A small robot's shoulder servos sit on two upright cheeks that rise from a deck. When it falls on a shoulder, that cheek is pushed inward. This part ties the cheeks together in front and carries three circuit boards. Heights are from the deck's underside, widths from the middle.

- Each cheek ends in a flat front lip, 5 to 22.5 mm high. Its two M2.5 threads are 44.5 mm out, 9.8 and 17.7 mm high.
- Load: 120 N inward at one shoulder, 42 mm high.
- Two boards, up to 22 x 32 mm, have holes 26 mm apart along their length. One of 18 x 16 mm has holes 12.6 mm apart across its width. All need 3 mm of air behind them.
- Leads cross above the middle, from 26 mm up.
- Quantity: 40 a year.

Both lips lie in one plane, so a flat plate is enough. It is cut by laser from 1.5 mm aluminium 5052, with no fold.

The band is as high as the lips, 17.5 mm, because it works on edge. The fall tips the cheek about the band's middle with 120 × 28 = 3,400 N mm. In the solid band that gives 3,400 / (1.5 × 17.5² / 6) = 44 MPa, and about 63 at a lip's two screw holes with the push itself, against a yield of 193. The two screws of a lip are 7.9 mm apart. If nothing else helped, the tipping would load each with 430 N; the push adds 60 N to the upper one, which makes 490, and takes 60 off the lower. They are the weak link, so a drop test has to prove them.

The long boards stand upright, 21 mm to each side. Only two posts, 10 mm wide, rise to their upper holes, and the middle stays open for the leads. The small board sits between them on the band. All holes for boards are 4.2 mm, for pressed-in standoffs.

CAD program (CadQuery, mm):

```python
"""Breastplate. Ties the cheeks into a closed frame, which takes a fall on the shoulder; it carries the small boards.
Drawn lying flat: x from the middle, y up from the deck's underside, z forward from the lips."""

import cadquery as cq

T = 1.5
M25_FREE = 2.9
CLINCH = 4.2  # shank of clinch nuts and standoffs
TAIL = 38.5
STATIONS = (14.5, 22.5, 30.5)
NEAR, MIDDLE, FAR = STATIONS
SHOULDER_Z = 75
DECK = SHOULDER_Z - TAIL - 2 - T  # the deck's underside; like SHOULDER_Z, from the robot's waist
BREAST_BAND = (5, SHOULDER_Z - DECK - MIDDLE + 3)
BREAST_BOLTS = ((44.5, 9.8), (44.5, 17.7))
MODULE_X, MODULE_Z, MODULE_HOLES = 21, 25, ((0, -13), (0, 13))
AMPLIFIER_Z, AMPLIFIER_HOLES = 8.5, ((-6.3, 5), (6.3, 5))

(low, top), end, post = BREAST_BAND, BREAST_BOLTS[0][0] + 4.5, MODULE_Z + MODULE_HOLES[1][1] + 5
bolts = [(s * x, y) for s in (1, -1) for x, y in BREAST_BOLTS]
clinches = [
    *((s * MODULE_X, MODULE_Z + v) for s in (1, -1) for _, v in MODULE_HOLES),
    *((u, AMPLIFIER_Z + v) for u, v in AMPLIFIER_HOLES),
]

posts = (
    cq.Workplane("XY", origin=(0, top, 0))
    .pushPoints([(-MODULE_X, 0), (MODULE_X, 0)])
    .box(10, post - top, T, centered=(True, False, False))
)

plate = (
    cq.Workplane("XY", origin=(0, low, 0))
    .box(2 * end, top - low, T, centered=(True, False, False))
    .edges("|Z")
    .fillet(2)
    .union(posts)
    .edges("|Z")
    .edges(cq.selectors.BoxSelector((-MODULE_X - 6, low, -1), (MODULE_X + 6, post + 1, T + 1)))
    .fillet(3)
    .faces(">Z")
    .workplane(origin=(0, 0, 0))
    .pushPoints(bolts)
    .hole(M25_FREE)
    .faces(">Z")
    .workplane(origin=(0, 0, 0))
    .pushPoints(clinches)
    .hole(CLINCH)
)

result = plate
```
